- Holds a therapy station's mains and 24 V units under its desk, 5.8 kg in all.
- It hangs between two steel flanges, 442 mm apart, on M5 screws 16 and 224 mm from its rear, 22 mm above its underside. The sheet above is 68 mm over that underside. Under this sheet a cross member, 40 mm high, runs from flange to flange 4 mm in front of the tray; the lift's lead comes through it.
- Units, as (from the rear, from the middle): transformer, 130 diameter × 58 high, (74, 145); supply, 86 × 130 × 43, (189, 145); relay, 90 × 45, (162, 10); lift controller, 110 × 70, (162, −110); brake unit, 94 × 41, (162, −178); fuses, 50 × 40, (84, 10); USB isolator, 60 × 30, (90, 54). Transformer on M5, the rest on M4.
- Rear: a snap-in mains inlet, 48 × 28, and an M25 gland. Front: leads to the column and the hand unit.
- Supply and transformer need air. Fingers must stay out. Protective earth. 80 a year.

This is one blank of 1.5 mm DC01 with four folds, laser cut and powder coated. Every hole is cut in the flat, so the many units cost no extra set-up. The corners stay open by 5 mm and need no welding.

The front and rear walls are 67.5 mm high and end 0.5 mm under the sheet above, which closes the box. The side walls are only 36 mm, because the flanges stand right behind them. They take clinch nuts for the four M5 screws, so the whole tray is wired on the bench and then hung. At 442 mm, exactly the gap between the flanges, it would jam, because the coats on the four faces take up some 0.3 mm. So it is 441 mm wide, which leaves 0.7 mm to slide it in; the screws then draw the thin side walls out to the flanges.

Air enters through five slots under the supply and eight in the rear wall behind the transformer, all 4 mm wide, too narrow for a finger. Flat on the floor, the supply would shut all five of its slots. So it stands on four 5 mm spacers: two round its M4x12 screws, and two bonded to the floor under the corners that have no screw, so that it can't rock. This leaves it 18 mm below the top of the walls. Leads leave at the front through a 20 mm hole for a bush and through a notch 36 mm wide, which lets the lift's lead in from above. The cross member right in front of the notch keeps fingers out of it. A hole in the floor takes the earth stud. The powder coat is masked off round it, 12 mm across, so that the earth lugs meet bare steel.

The part in CadQuery (millimetres):

```python
"""Supply tray. x counts from the lifting column's axis: the rear is at -352, the front at -112. z counts from the underside;
the heights among the constants count from the ground, where the underside is at BOX_Z = 656."""

import cadquery as cq

OUTER_Z = (184, 721)
CAP_T = 3
CAP_Z = OUTER_Z[1] + CAP_T
FRAME_T = 4
FRAME_HALF = 225
FRAME_DROP = 72
DESK_Z = CAP_Z + FRAME_T
BOX_X, BOX_T, BOX_SCREWS, BOX_SCREW_Z = (-352, -112), 1.5, (-336, -128), 678
BOX_Z, BOX_HALF = DESK_Z - FRAME_DROP, FRAME_HALF - FRAME_T - 0.5  # 0.5 short of each flange, for the coats and an easy fit
BOX_UNITS = {"Power supply": ((-163, 145), (86, 130, 43)), "Stop relay": ((-190, 10), (90, 45, 40)), "Lift controller": ((-190, -110), (110, 70, 32)), "Fuse block": ((-268, 10), (50, 40, 25)),
             "USB isolator": ((-262, 54), (60, 30, 22)), "Brake chopper": ((-190, -178), (94, 41, 35))}
TRANSFORMER_AT = (-278, 145)
TRANSFORMER_FEET = [(50, 0), (-25, -43), (-25, 43)]
INLET_AT, INLET_HOLE = (-75, 686), (48, 28)  # IEC 60320 C14 module
GLAND_AT = (-140, 700)
GLAND = 25
BOX_NOTCH = (36, 14)
BOX_BUSH_AT = (66, 671)
BOX_BUSH = 20
EARTH_AT = (-280, -75)
CLEAR = {3: 3.4, 4: 4.5, 5: 5.5, 6: 6.6, 8: 9}


def shifted(points, by):
    return [(p[0] + by[0], p[1] + by[1]) for p in points]


def unit_feet(name):
    """Where the screws of a unit in the supply tray go, from its middle."""
    length, width, _ = BOX_UNITS[name][1]
    return [(k * (length / 2 - 12), k * (width / 2 - 10)) for k in (-1, 1)]


(x0, x1), high, corner = BOX_X, CAP_Z - BOX_Z - 0.5, 2 * BOX_T + 2
middle = cq.Workplane("XY", origin=((x0 + x1) / 2, 0, 0))

# the floor with the rear and front walls, then the floor with the side walls
tray = (
    middle.box(x1 - x0, 2 * (BOX_HALF - corner), high, centered=(True, True, False))
    .edges("|Y and <Z").fillet(2 * BOX_T)
    .faces(">Z or |Y").shell(-BOX_T)
)
sides = (
    middle.box(x1 - x0 - 2 * corner, 2 * BOX_HALF, 36, centered=(True, True, False))
    .edges("|X and <Z").fillet(2 * BOX_T)
    .faces(">Z or |X").shell(-BOX_T)
)
side_screws = (
    cq.Workplane("XZ")
    .pushPoints([(x, BOX_SCREW_Z - BOX_Z) for x in BOX_SCREWS]).circle(6.4 / 2)
    .extrude(BOX_HALF, both=True)
)

feet = [p for name, (at, _) in BOX_UNITS.items() for p in shifted(unit_feet(name), at)]
floor_holes = (
    cq.Workplane("XY")
    .pushPoints(feet + [EARTH_AT]).circle(CLEAR[4] / 2)
    .pushPoints(shifted(TRANSFORMER_FEET, TRANSFORMER_AT)).circle(CLEAR[5] / 2)
    # cooling slots under the supply, which stands 5 over them on spacers
    .pushPoints(shifted([(15 * k, 0) for k in range(-2, 3)], BOX_UNITS["Power supply"][0])).slot2D(70 + 4, 4, 90)
    .extrude(BOX_T)
)

inlet = (
    cq.Workplane("YZ", origin=(x0, INLET_AT[0], INLET_AT[1] - BOX_Z))
    .rect(*INLET_HOLE).extrude(BOX_T)
    .edges("|X").fillet(1)
)
rear_holes = (
    cq.Workplane("YZ", origin=(x0, 0, 0))
    .pushPoints([(GLAND_AT[0], GLAND_AT[1] - BOX_Z)]).circle((GLAND + 0.5) / 2)
    # and behind the transformer
    .pushPoints([(72 + 15 * k, 36) for k in range(8)]).slot2D(32 + 4, 4, 90)
    .extrude(BOX_T)
)

notch = (
    cq.Workplane("YZ", origin=(x1 - BOX_T, 0, high + (10 - BOX_NOTCH[1]) / 2))
    .rect(BOX_NOTCH[0], BOX_NOTCH[1] + 10).extrude(BOX_T)
    .edges("|X").fillet(5)
)
bush = (
    cq.Workplane("YZ", origin=(x1 - BOX_T, BOX_BUSH_AT[0], BOX_BUSH_AT[1] - BOX_Z))
    .circle(BOX_BUSH / 2).extrude(BOX_T)
)

result = (
    tray.union(sides)
    .cut(side_screws)
    .cut(floor_holes)
    .cut(inlet)
    .cut(rear_holes)
    .cut(notch)
    .cut(bush)
)
```
